A robot's nodding head needs a frame that ties its face, its helmet and its tilt servo to a central mast.

Datum: the tilt axis on the head's middle plane; x forward, y left, z up.
- Mast: its left side is the plane y 14.5, with M4 threads at x 18, z 72, 108 and 144.
- Servo: shaft along y at x 0, z 91; case 20 × 40 mm, centred at z 101; M3 screws on 10 × 48 mm. Most of the case lies to the left of its lugs.
- Face: three bosses end at x 95, at y −2, z 120 and 154, and at y −20, z 130; screws 2.9 mm, driven from behind.
- Helmet: two M3 screws arrive from behind at x −65, y ±8, z 139.
- Cable coupling: one M3 screw at x 46, z 107, on the side away from the mast.

The head weighs 1.6 kg and the servo stalls at 3.9 N m. Build 12 a year.

Three faces are wanted: one along the mast and one across each end of the head. A channel folded from a single sheet gives all three without brackets. It is 5052-H32, 3.04 mm thick, because this alloy folds to an inside radius of one thickness, where 6061-T6 tends to crack.

The web lies against the mast and runs from z 64 to 162, so the three M4 screws are spread over 72 mm. Below the flanges it tapers to a 44 mm wide foot. The flanges stand at x −65 and 95. They are 50 mm high and reach to y −30, past the outermost face screw at −20.

A 20.8 × 40.8 mm window passes the servo's case, and 5.3 mm of web remains between it and the mast's screws. The servo, coupling and helmet screw into M3 threads in the sheet, about six turns each. The face's screws pass through 3.2 mm holes. The helmet's hole at y 8 ends only 2 mm from the bend, which would pull it oval, so both of the helmet's holes are drilled and tapped after folding.

The model, in CadQuery:

```python
"""Head plate. It lies flat: x is forward as in the head, y is the head's z, and z runs to the right from the web's outside, so that the head's middle plane is z = 17.54."""

import cadquery as cq

LIGHT = 3.04
CLEAR = {2.5: 2.9, 3: 3.4, 4: 4.5, 5: 5.5, 6: 6.6, 8: 9, 10: 11}
SERVO, SERVO_HOLES, SERVO_SHAFT = (40, 20), (48, 10), 10  # standard servo: the shaft stands 10 from the middle
POST_WIDE, MAST_X, POST_SCREWS, TILT_SERVO_Z = 29, 18, (72, 108, 144), 91
HEAD_PLATE_X, HEAD_PLATE_Z, HEAD_FLANGE = (-65, 95), (112, 162), -30
COUPLING, COUPLING_AT = (24, 10, 8), (46, 117)
FACE_SCREWS, HELMET_SCREWS = [(-2, 120), (-2, 154), (-20, 130)], [(-8, 139), (8, 139)]

WEB_Y = POST_WIDE / 2 + LIGHT
HEAD_WEB = [(HEAD_PLATE_X[0] + 12, HEAD_PLATE_Z[0]), (-16, 64), (MAST_X + 10, 64), (HEAD_PLATE_X[1] - 12, HEAD_PLATE_Z[0]), (HEAD_PLATE_X[1] - 12, HEAD_PLATE_Z[1]), (HEAD_PLATE_X[0] + 12, HEAD_PLATE_Z[1])]
COUPLING_SCREW = (COUPLING_AT[0], COUPLING_AT[1] - COUPLING[1])

back, front = HEAD_PLATE_X
low, high = HEAD_PLATE_Z
wide, tall, deep = front - back, high - low, WEB_Y - HEAD_FLANGE
servo_y = TILT_SERVO_Z + SERVO_SHAFT

web = cq.Workplane("XY").polyline(HEAD_WEB).close().extrude(LIGHT).edges("|Z and <Y").fillet(6)

# A folded channel: the web's outside lies on z = 0, and the legs run toward +z.
inside = (
    cq.Workplane("XY")
    .box(wide - 2 * LIGHT, tall, deep, centered=False)
    .edges("|Y and <Z")
    .fillet(LIGHT)
    .translate((back + LIGHT, low, LIGHT))
)
channel = (
    cq.Workplane("XY")
    .box(wide, tall, deep, centered=False)
    .edges("|Y and <Z")
    .fillet(2 * LIGHT)
    .translate((back, low, 0))
    .cut(inside)
)

servo_window = (
    cq.Workplane("XY", origin=(0, servo_y, 0))
    .rect(SERVO[1] + 0.8, SERVO[0] + 0.8)
    .extrude(LIGHT)
    .edges("|Z")
    .fillet(0.5)
)

plate = channel.union(web).cut(servo_window)

# Post screws
plate = (
    plate.copyWorkplane(cq.Workplane("XY"))
    .pushPoints([(MAST_X, z) for z in POST_SCREWS])
    .circle(CLEAR[4] / 2)
    .cutBlind(LIGHT)
)

# Servo and coupling screws, M3
plate = (
    plate.copyWorkplane(cq.Workplane("XY", origin=(0, servo_y, 0)))
    .rarray(SERVO_HOLES[1], SERVO_HOLES[0], 2, 2)
    .circle(3 / 2)
    .cutBlind(LIGHT)
    .copyWorkplane(cq.Workplane("XY"))
    .pushPoints([COUPLING_SCREW])
    .circle(3 / 2)
    .cutBlind(LIGHT)
)

# Face screws in the front leg, helmet screws in the back leg
plate = (
    plate.copyWorkplane(cq.Workplane("YZ", origin=(front, 0, 0)))
    .pushPoints([(z, WEB_Y - y) for y, z in FACE_SCREWS])
    .circle(3.2 / 2)
    .cutBlind(-LIGHT)
    .copyWorkplane(cq.Workplane("YZ", origin=(back, 0, 0)))
    .pushPoints([(z, WEB_Y - y) for y, z in HELMET_SCREWS])
    .circle(3 / 2)
    .cutBlind(LIGHT)
)

result = plate
```
